- Where two lengths of aluminium hoist track meet, this part keeps their tops in line sideways and spreads the hanger's grip over both.
- Track: painted, 70 mm wide, flat on top but for a 30 mm wide groove along its middle, upper outer edges rounded to 3.5 mm. The ends meet with a 0.5 mm gap.
- A hanger with an M12 stud stands over the gap, on the track's centre line, and is tightened with 70 N m into a nut that lies in the groove.
- Above the part lies a clamp plate 50 mm square. The space between it and the track's top is 3 mm. At the other hangers the clamp plate lies on the track itself, and a 3 mm washer above it makes up the height.
- The track's sides are free and straight for 50 mm down from the top.
- Indoors, in plain view from below.
- 480 a year.

A channel turned upside down does both jobs: its web lies under the clamp plate and its cheeks hold the two ends in line. It is laser-cut from 3 mm S355, which fills the space under the clamp plate, and folded twice.

Inside it measures 70.6 mm, so it slips over the 70 mm track with 0.3 mm on each side while both are bare. Coats of about 0.08 mm on cheek and track leave some 0.14 mm. The inner bend radius is 3 mm, and the track's 3.5 mm edges sit in it without lifting the web.

At 90 mm long it covers about 45 mm of each end, well past the clamp plate. The cheeks reach 24 mm down, and their lower corners are rounded to 14 mm since they are in view. A 13 mm hole passes the M12 stud. Tumbling takes off the laser's burr before powder coating. The web's underside, and a 54 mm square round the hole on top, must be masked from the powder: it would creep under the clamp plate and let the hanger's stud slacken. The track's top must be bare under the web too, since its paint lies in the same grip.

CAD program (CadQuery, mm):

```python
"""Joint saddle."""

import cadquery as cq

RAIL_W = 70
SADDLE_L, SADDLE_T, SADDLE_DROP, SADDLE_PLAY = 90, 3, 24, 0.3
STUD_HOLE = 13

inside = RAIL_W + 2 * SADDLE_PLAY

channel = (
    cq.Workplane("XY", origin=(0, 0, -SADDLE_DROP))
    .box(inside, SADDLE_L, SADDLE_DROP, centered=(True, True, False))
    .edges("|Y and >Z")
    .fillet(SADDLE_T)
)

saddle = (
    cq.Workplane("XY", origin=(0, 0, -SADDLE_DROP))
    .box(inside + 2 * SADDLE_T, SADDLE_L, SADDLE_DROP + SADDLE_T, centered=(True, True, False))
    .edges("|Y and >Z")
    .fillet(2 * SADDLE_T)
    .cut(channel)
    .edges("|X and <Z")
    .fillet(14)
    .faces(">Z")
    .workplane(origin=(0, 0, 0))
    .hole(STUD_HOLE)
)

result = saddle
```
